- Drives a robot joint's gearbox from the front end of a motor shaft.
- Datum: the shaft's front face, z = 0, z toward the motor.
- Shaft: steel nose 25 mm across, with a reamed 15.00 mm bore 23 mm deep. A bearing sits on the shaft from z = 23.
- Mating gear: normal module 1.25, 20° pressure angle, 20° right-hand helix. The pinion needs 14 teeth with profile shift +0.1, thinned by 0.06 mm for backlash, from z = -26 to 0.
- Peak torque 28 N m both ways: 3.0 kN tangential, 1.2 kN radial, 1.1 kN axial.
- Runs in gear oil at up to 4,500 rpm.
- The maker cuts and hardens gears but has no gear grinder.
- Yearly need: 6,000.

The root circle is 15.7 mm, too small to bore for a shaft, so the pinion carries a solid shank that is pressed into the nose. It is turned from 16MnCr5, hobbed and case-hardened: hard flanks over a tough core. The shank sits below the root circle, so the hob runs out freely.

The shank is 15.04 mm across and 22 mm long, which ends it 1 mm before the bearing. The 0.04 mm interference gives about 180 MPa; over 20 mm at a friction of 0.12 it holds about 150 N m. The tooth ends form the shoulder at z = 0.

At peak the tooth root sees about 3,007 / (26 × 1.25 × 0.33) = 280 MPa. Bending at the shank's root is about 47 N m, or 140 MPa.

Tooth ends are chamfered 1.2 mm in front, to lead into mesh, and 0.5 mm behind. The shank is ground between centres, and a hole in the front end alone would not fix the pinion's axis. So both ends have a centre hole, 3.2 mm across and 7 mm deep with a 6.7 mm mouth. The flanks stay as hobbed and hardened, so noise must be tested.

CAD program (CadQuery, mm):

```python
"""Pinion."""

import math
import cadquery as cq

LEAD_IN = 0.5
DRILL_POINT = 90 - 118 / 2
PRESS = 0.04
MODULE, TEETH, HELIX, PRESSURE_ANGLE, SHIFT, BACKLASH = 1.25, 14, -20, 20, 0.1, 0.06
PINION_L, PINION_CHAMFER = 26, 1.2
PITCH_D = MODULE * TEETH / math.cos(math.radians(HELIX))
TIP_D, ROOT_D = PITCH_D + 2 * MODULE * (1 + SHIFT), PITCH_D - 2 * MODULE * (1.25 - SHIFT)
SHANK_D = 15
SHANK_L = 22
PINION_CENTRE = (3.2, 7, 6.7)


def polar(radius, degrees):
    return (radius * math.cos(math.radians(degrees)), radius * math.sin(math.radians(degrees)))


def lean(depth, degrees):
    return depth * math.tan(math.radians(degrees))


def turned(corners):
    """A solid revolved about z, through corners (diameter, z)."""
    return cq.Workplane("XZ").polyline([(d / 2, z) for d, z in corners]).close().revolve(360, (0, 0, 0), (0, 1, 0))


def pinion_section(z):
    """The teeth's outline across the shaft: involutes of the transverse pressure angle, with a tooth on +x."""
    alpha = math.atan(math.tan(math.radians(PRESSURE_ANGLE)) / math.cos(math.radians(HELIX)))
    base = PITCH_D / 2 * math.cos(alpha)
    involute = lambda radius: math.sqrt(radius**2 - base**2) / base - math.acos(base / radius)
    half = (math.pi / 2 + 2 * SHIFT * math.tan(math.radians(PRESSURE_ANGLE))) / TEETH - BACKLASH / PITCH_D + involute(PITCH_D / 2)
    radii = [base + (TIP_D / 2 - base) * (k / 5) ** 1.5 for k in range(6)]
    flank = [(ROOT_D / 2, math.degrees(half) + 1.2), *[(r, math.degrees(half - involute(r))) for r in radii]]
    step = 360 / TEETH
    section = cq.Workplane("XY", origin=(0, 0, z)).moveTo(*polar(ROOT_D / 2, -flank[0][1]))
    for k in range(TEETH):
        middle = k * step
        up, down = [polar(r, middle - a) for r, a in flank], [polar(r, middle + a) for r, a in flank[::-1]]
        section = (
            section.spline(up[1:], includeCurrent=True)
            .threePointArc(polar(TIP_D / 2, middle), down[0])
            .spline(down[1:], includeCurrent=True)
            .threePointArc(polar(ROOT_D / 2, middle + step / 2), polar(ROOT_D / 2, middle + step - flank[0][1]))
        )
    return section.close()


def centre_hole(d, depth, mouth):
    """A 60 degree centre hole down from z = 0."""
    return turned([(0, 0), (mouth, 0), (d, -lean((mouth - d) / 2, 60)), (d, -depth), (0, -depth - lean(d / 2, DRILL_POINT))])


# z = 0 is the shoulder that bears on the shaft's nose
twist = math.degrees(lean(PINION_L, HELIX) / (PITCH_D / 2))
pinion = pinion_section(-PINION_L).twistExtrude(PINION_L, twist)
for z, way, size in ((-PINION_L, 1, PINION_CHAMFER), (0, -1, LEAD_IN)):  # the teeth's ends are chamfered
    pinion = pinion.cut(turned([(TIP_D - 2 * size - 2, z - way), (TIP_D + 2, z - way), (TIP_D + 2, z + way * (size + 1))]))

shank = SHANK_D + PRESS
pinion = pinion.union(turned([(0, 0), (shank, 0), (shank, SHANK_L - 1.5), (shank - 1, SHANK_L), (0, SHANK_L)]))

# the shank is ground between these centres
centre = centre_hole(*PINION_CENTRE)
pinion = pinion.cut(centre.rotate((0, 0, 0), (1, 0, 0), 180).translate((0, 0, -PINION_L)))
pinion = pinion.cut(centre.translate((0, 0, SHANK_L)))

result = pinion
```
